This part closes the outer half of a pulley block. Take the joint face as x = 0, with x pointing away from the block, and give positions as (across, up) from the middle of the base, in mm.

The pulley's axis lies in the joint face at height 22.5. Two bearings, 28 x 8, have their outer faces at ±18.4, and 27 mm flanges turn between them. A 12 mm shaft may leave on either side. The block behind is 40 wide and 45 high. It offers M4 threads at (±16, 41), 11 deep, and clear holes at (±16, 4) to threads in the rail, which begin 26.25 behind the joint. Stock screws are M4 x 16 and M4 x 45, with 7 mm heads and 1.2 mm lock washers. Dowels of 3 mm stand 3.5 proud at (-9, 4) and (9, 41).

Belt tension pulls away from this part. A motor bracket needs one M4 thread in the side, 20 from the axis. A label, 32 x 9, goes on the front. We build 1,600 a year.

Since the belt pulls the other way, the cap mainly has to locate the bearings and close the block. It is milled from 6061-T6 bar, and its 28 H7 seats are bored in one pass with the block it belongs to. Reamed dowel holes of 3.02 mm bring it back to the same place after opening.

The screws set the ears at 6 mm thick. With the washer, an M4 x 45 then reaches 45 − 1.2 − 6 − 26.25 = 11.5 mm into the rail, and an M4 x 16 reaches 8.8 mm into the block. Below height 8 the nose is cut away for the lower heads. Two rounded corner recesses leave the upper heads 0.5 mm of room.

The cap is 25 mm long, which leaves metal round the bracket's thread at 20 mm. The nose slopes at 45 degrees and keeps over 5 mm of wall above the 29 mm cavity. The front face below the slope takes the label. Three shallow flutes, 4 mm wide, run over top and nose and on down the front, so the label bridges them and sticks on 20 of its 32 mm of width.

CAD program (build123d, mm):

```python
"""Housing cap. x runs from the split to the nose."""

import math
from build123d import *

PITCH = {2.5: 0.45, 3: 0.5, 4: 0.7, 5: 0.8}
ROOMY = {3: 3.6, 4: 4.5}  # clearance holes, ISO 273: coarse for M3, medium for M4
DRILL_POINT = 140
LEAD_IN, MOUTH = 0.3, 0.4  # chamfers: where pieces go together, and at the eyes and the buyer's tapped holes
RAIL_W = 40
DOWEL_D = 3
BLOCK_H, BLOCK_EDGE, CAP_L = 45, 1, 25
AXIS_Z = BLOCK_H / 2
EAR_L, CROWN_L, CHIN_Z, NOSE_R = 6, 7, 8, 5
NOSE_Z = BLOCK_H - (CAP_L - CROWN_L)  # the nose slopes at 45 degrees
FLUTE_W, FLUTE_DEEP, FLUTE_PITCH = 4, 0.6, 7.2
BOLT_Y, BOLT_INSET = 16, 4
BOLT_Z = (BOLT_INSET, BLOCK_H - BOLT_INSET)
EYE_D, EYE_LIP = 20, 1.5
SEAT_Y = RAIL_W / 2 - EYE_LIP
CAVITY_D = 29
NOSE_HOLE_X = 20
FACE_TAP = 7
CAP_DOWEL_Y = 9  # two dowels across the split, on a diagonal
CAP_DOWELS = [(s * CAP_DOWEL_Y, z) for s, z in zip((-1, 1), BOLT_Z)]
CAP_DOWEL_OUT, CAP_DOWEL_SLIP = 3.5, 3.02  # how far they stand out of the housing, and their reamed holes in the cap
DOWEL_DRILL, REAMER_ROOM = DOWEL_D - 0.2, 0.5
BEARING_D = 28
BEARING_W = 8
SIDES = (-1, 1)
FROM_TOP = (Align.CENTER, Align.CENTER, Align.MAX)


def tap_drill(d):
    return round(d - PITCH[d], 2)


def drill_depth(d, thread):
    """Full-diameter depth of the tap drill under a blind thread."""
    return round(thread + 1.7 * PITCH[d], 1)


def point(d):
    """Length of a drill's point."""
    return d / 2 / math.tan(math.radians(DRILL_POINT / 2))


def blind_hole(d, depth, drill=None, drilled=None, mouth=0):
    """A cutter for a hole from z = 0 down: d to depth, then what the smaller drill leaves, with its point."""
    drill, drilled = drill or d, drilled or depth
    steps = [(drill / 2, -depth), (drill / 2, -drilled)] if drill < d else []
    rim = [(d / 2, -mouth), (d / 2 + mouth, 0)] if mouth else [(d / 2, 0)]
    with BuildPart(mode=Mode.PRIVATE) as cutter:
        with BuildSketch(Plane.XZ) as half:
            Polygon((0, 0), (0, -drilled - point(drill)), *steps[::-1], (d / 2, -depth), *rim, align=None)
        revolve(half.sketch, Axis.Z)
    return cutter.part


def tapped_hole(d, thread, mouth=0):
    return blind_hole(d, thread, tap_drill(d), drill_depth(d, thread), mouth)


def dowel_hole(d, depth):
    return blind_hole(d, depth, DOWEL_DRILL, depth + REAMER_ROOM, LEAD_IN)


def facing(origin, normal):
    """A place whose z is the normal."""
    return Plane(origin, z_dir=normal).location


def bearing_room():
    """What housing and cap enclose, about the y axis: the eyes, the pulley's cavity and two seats of 28 H7.
    The seats are bored in one pass with the two dowelled and screwed together, and these stay a pair."""
    with BuildPart(mode=Mode.PRIVATE) as room:
        for d, length in ((EYE_D, RAIL_W), (BEARING_D, 2 * SEAT_Y), (CAVITY_D, 2 * (SEAT_Y - BEARING_W))):
            Cylinder(d / 2, length, rotation=(90, 0, 0))
        with Locations(*(facing((0, s * RAIL_W / 2, 0), (0, s, 0)) for s in SIDES)):
            Cone(EYE_D / 2, EYE_D / 2 + MOUTH, MOUTH, align=FROM_TOP)
    return room.part


FLUTE_Y = (-FLUTE_PITCH, 0, FLUTE_PITCH)


def cap_outline(inset=0):
    """The cap from the side; with an inset, the floor of its flutes."""
    slide = inset * math.tan(math.radians(22.5))
    with BuildSketch(mode=Mode.PRIVATE) as outline:
        Polygon((0, 0), (CAP_L - inset, 0), (CAP_L - inset, NOSE_Z - slide), (CROWN_L - slide, BLOCK_H - inset), (0, BLOCK_H - inset), align=None)
        fillet(outline.vertices().group_by(Axis.X)[-1].sort_by(Axis.Y)[-1], NOSE_R - inset)
    return outline.sketch


outline, floor, room, face_hole = cap_outline(), cap_outline(FLUTE_DEEP), bearing_room(), tapped_hole(4, FACE_TAP, MOUTH)
dowel = dowel_hole(CAP_DOWEL_SLIP, CAP_DOWEL_OUT + REAMER_ROOM)
with BuildPart() as cap:
    with BuildSketch(Plane.XZ):
        add(outline)
    extrude(amount=RAIL_W / 2, both=True)
    with BuildSketch(Plane.YZ.offset(EAR_L)):  # the chin, and the corners where the upper screws' heads lie
        Rectangle(RAIL_W, CHIN_Z, align=(Align.CENTER, Align.MIN))
        with Locations(*((s * (BOLT_Y + BOLT_INSET), BLOCK_H) for s in SIDES)):
            RectangleRounded(4 * BOLT_INSET, 4 * BOLT_INSET, BOLT_INSET)
    extrude(amount=CAP_L, mode=Mode.SUBTRACT)
    chamfer([e for e in cap.edges().filter_by(Axis.X) if abs(e.center().Y) > BOLT_Y + 3 and abs(e.center().Z - AXIS_Z) > AXIS_Z - 0.1], BLOCK_EDGE)
    for y in FLUTE_Y:
        with BuildSketch(Plane.XZ.offset(y)):
            Rectangle(CAP_L + 1, BLOCK_H + 1, align=Align.MIN)
            add(floor, mode=Mode.SUBTRACT)
        extrude(amount=FLUTE_W / 2, both=True, mode=Mode.SUBTRACT)
    with Locations((0, 0, AXIS_Z)):
        add(room, mode=Mode.SUBTRACT)
    with BuildSketch(Plane.YZ):
        with Locations(*((s * BOLT_Y, z) for s in SIDES for z in BOLT_Z)):
            Circle(ROOMY[4] / 2)
    extrude(amount=EAR_L, mode=Mode.SUBTRACT)
    with Locations(*(facing((0, y, z), (-1, 0, 0)) for y, z in CAP_DOWELS)):
        add(dowel, mode=Mode.SUBTRACT)
    with Locations(*(facing((NOSE_HOLE_X, s * RAIL_W / 2, AXIS_Z), (0, s, 0)) for s in SIDES)):
        add(face_hole, mode=Mode.SUBTRACT)

result = cap.part
```
